A therapist guides a patient's wrist by a hold that stands straight out from the wrist joint of an arm brace. The same part must clamp that joint together.

Datum is the seat in the joint's disc, around an 8.1 mm hole. The recess above the seat is 13.5 mm across and 4 mm deep. Below it, an M8 thread begins at 4 mm and runs on for more than 12 mm. The joint needs 10 N m of tightening, and the tool can only come from the outer end.

It must stand at least 65 mm out of the recess, and fingers must not slip off its end. The worst load is 100 N sideways at the very tip, from a hand or a knock. All of its weight hangs on a weak wrist, so keep it light. It is touched daily and wiped with disinfectant. Make five a year.

Bending at the foot of the stem settles the material. The stem is 6.5 mm thick, and the tip is 72.5 mm above the end of its root fillet: 100 x 72.5 / 27 mm³ = 269 MPa. 7075-T6 yields near 500 MPa. Steel would hold too, but weighs about 35 g against 12 g.

The rod is turned from bar in one piece. Its M8 shank is 16 mm long, so 12 mm reaches into the thread. A 13 mm collar, 4 mm high, fills the recess flush, and 75 mm stands clear. A cone leads to a 12 mm knob with a 3 mm round, which stops the fingers.

A 5 mm hexagon socket is broached in the knob. Tightening then twists the stem: 10 N m gives 185 MPa of shear, which the alloy bears. A 2.5 mm fillet eases the root, and gold anodising protects the surface.

The model, in CadQuery:

```python
"""Wrist rod."""

import math
import cadquery as cq

EDGE = 0.5
M8 = 8
DISC_T = 3
BOSS_H = 4
BOLT_LEN = 16
BOLT_HEAD_D = 13
BOLT_KEY = 5
BOLT_SEAT = 3  # the head's bearing face above the disc's underside
ROD_D, ROD_LEN, KNOB_D, KNOB_LEN, KNOB_CONE, KNOB_R, ROD_ROOT = 6.5, 79, 12, 6, 7, 3, 2.5
ROD_SHANK, ROD_HEAD_H, ROD_KEY_DEPTH = BOLT_LEN, DISC_T + BOSS_H - BOLT_SEAT, 5  # its collar lies flush in the disc


def drill_point(d):
    return d / 2 / math.tan(math.radians(59))


def drilled(d, depth):
    """A drilled hole from z = 0 down, with its point."""
    return (
        cq.Workplane("XZ")
        .polyline([(0, 0), (d / 2, 0), (d / 2, -depth), (0, -depth - drill_point(d))])
        .close()
        .revolve(360, (0, 0, 0), (0, 1, 0))
    )


def key_socket(depth):
    return (
        cq.Workplane("XY")
        .polygon(6, BOLT_KEY / math.cos(math.radians(30)))
        .extrude(-depth)
        .union(drilled(BOLT_KEY, depth))
    )


# high-strength aluminium, anodised gold: a hand would bend brass, and steel would weigh on the wrist
rod = (
    cq.Workplane("XZ")
    .moveTo(0, -ROD_SHANK)
    # M8 thread and head
    .lineTo(M8 / 2 - 1, -ROD_SHANK)
    .lineTo(M8 / 2, 1 - ROD_SHANK)
    .lineTo(M8 / 2, 0)
    .lineTo(BOLT_HEAD_D / 2, 0)
    .lineTo(BOLT_HEAD_D / 2, ROD_HEAD_H - EDGE)
    .lineTo(BOLT_HEAD_D / 2 - EDGE, ROD_HEAD_H)
    # rod, rounded at its root
    .lineTo(ROD_D / 2 + ROD_ROOT, ROD_HEAD_H)
    .tangentArcPoint((ROD_D / 2, ROD_HEAD_H + ROD_ROOT), relative=False)
    .lineTo(ROD_D / 2, ROD_LEN - KNOB_LEN - KNOB_CONE)
    # knob
    .lineTo(KNOB_D / 2, ROD_LEN - KNOB_LEN)
    .lineTo(KNOB_D / 2, ROD_LEN - KNOB_R)
    .tangentArcPoint((KNOB_D / 2 - KNOB_R, ROD_LEN), relative=False)
    .lineTo(0, ROD_LEN)
    .close()
    .revolve(360, (0, 0, 0), (0, 1, 0))
    .cut(key_socket(ROD_KEY_DEPTH).translate((0, 0, ROD_LEN)))
)

result = rod
```
